Design the part that carries a spoked rubber tyre on a robot's driven axle. z runs outward from the outer wheel bearing's inner ring.

- Axle: 20 mm, ends at z 37, with an M8 thread in its end. Its 6 x 6 x 25 key lies at z 9.5 to 34.5 and stands out 2.5.
- The part bears on the bearing's inner ring, 28.6 mm across.
- A shaft seal for 30 mm sits at z 2 to 9 and runs on this part.
- Tyre: bore moulded at 97, to grip a 100 mm spigot; inner face at z 18. A cover disc of 146 mm lies with its inner face at z 48. Six M6 screws on 60 mm radius clamp disc and tyre to this part.
- Six link pivots on 64 mm radius, midway between those screws, seat at z 10 from inboard; their screws are M8 with 8 mm of thread.
- Peak torque 75 N m; shock 1,370 N at z 34.
- Wet grit. 160 a year.

Everything here is round about one axis, so the hub is turned from 6061-T6 bar in two set-ups. Its keyway is broached and its flange drilled and tapped afterwards.

The flange fills the space between link seats and tyre, z 10 to 18. Those 8 mm give the M8 link screws their full thread. It is 146 mm across, to match the cover disc. A spigot of 100 mm, 3 mm high, centres the tyre. A 40 mm boss runs on to z 48, where the disc rests.

The bore ends in a recess whose floor is at z 38, 1 mm beyond the axle's end. So an end screw and washer pull the hub against the bearing and don't bottom on the axle.

At peak torque the key carries 75/0.010 = 7,500 N. Over its 19 mm straight length and 2.5 mm height that is 158 MPa, below the alloy's yield of some 275.

The seal runs on the 30 mm neck. Bare aluminium would soon wear there with grit, and so would the thin coat of plain anodising. So the hub is hard-anodised, 50 µm thick, with its bore, keyway and threads masked, and the neck is then polished to size at Ra 0.4.

CAD program (CadQuery, mm):

```python
"""Hub. The bearing's inner ring, z 0 in the brief, lies at z 47 here."""

import cadquery as cq

LEAD_IN = 0.5
TYRE_BORE = 100
TYRE_Z = 65
LINK_PAIRS = 6
PIVOT_R = 64
LINK_THREAD = 8
CAP_D = 146
CAP_SCREW_R = 60
CLAMP_L = 30
HUB_FLANGE_T = 8
HUB_BOSS = 40
HUB_SPIGOT = 3
HUB_RECESS = 28
HUB_RECESS_Z = 85
AXLE_D = 20
BEARING_W = 14
OUTER_BEARING_Z = 33
BEARING_END = OUTER_BEARING_Z + BEARING_W
SEAL_BORE = 30
HUB_KEY = (6, 25, 69, 3.5)


def turned(profile):
    """Revolves a list of (diameter, z) about z."""
    return cq.Workplane("XZ").polyline([(d / 2, z) for d, z in profile]).close().revolve(360, (0, 0), (0, 1))


HUB_Z = TYRE_Z - HUB_FLANGE_T
CAP_Z = TYRE_Z + CLAMP_L
HUB_BACK = [(AXLE_D + 2 * LEAD_IN, BEARING_END), (SEAL_BORE - 3, BEARING_END), (SEAL_BORE, BEARING_END + 2), (SEAL_BORE, HUB_Z), (CAP_D, HUB_Z)]
HUB_FRONT = [(CAP_D, TYRE_Z), (TYRE_BORE, TYRE_Z), (TYRE_BORE, TYRE_Z + HUB_SPIGOT - LEAD_IN), (TYRE_BORE - 2 * LEAD_IN, TYRE_Z + HUB_SPIGOT),
             (HUB_BOSS, TYRE_Z + HUB_SPIGOT), (HUB_BOSS, CAP_Z)]
HUB_KEYWAY = AXLE_D / 2 + 2.8  # DIN 6885

hub = turned([*HUB_BACK, *HUB_FRONT, (HUB_RECESS, CAP_Z), (HUB_RECESS, HUB_RECESS_Z), (AXLE_D, HUB_RECESS_Z), (AXLE_D, BEARING_END + LEAD_IN)])
keyway = cq.Workplane("XY", origin=(0, 0, BEARING_END)).box(
    HUB_KEYWAY, HUB_KEY[0], CAP_Z - BEARING_END, centered=(False, True, False)
)
flange = cq.Workplane("XY", origin=(0, 0, HUB_Z))
cap_screws = flange.polarArray(CAP_SCREW_R, 180 / LINK_PAIRS, 360, LINK_PAIRS).circle(6 / 2).extrude(HUB_FLANGE_T)
pivots = flange.polarArray(PIVOT_R, 0, 360, LINK_PAIRS).circle(LINK_THREAD / 2).extrude(HUB_FLANGE_T)

result = hub.cut(keyway).cut(cap_screws).cut(pivots)
```
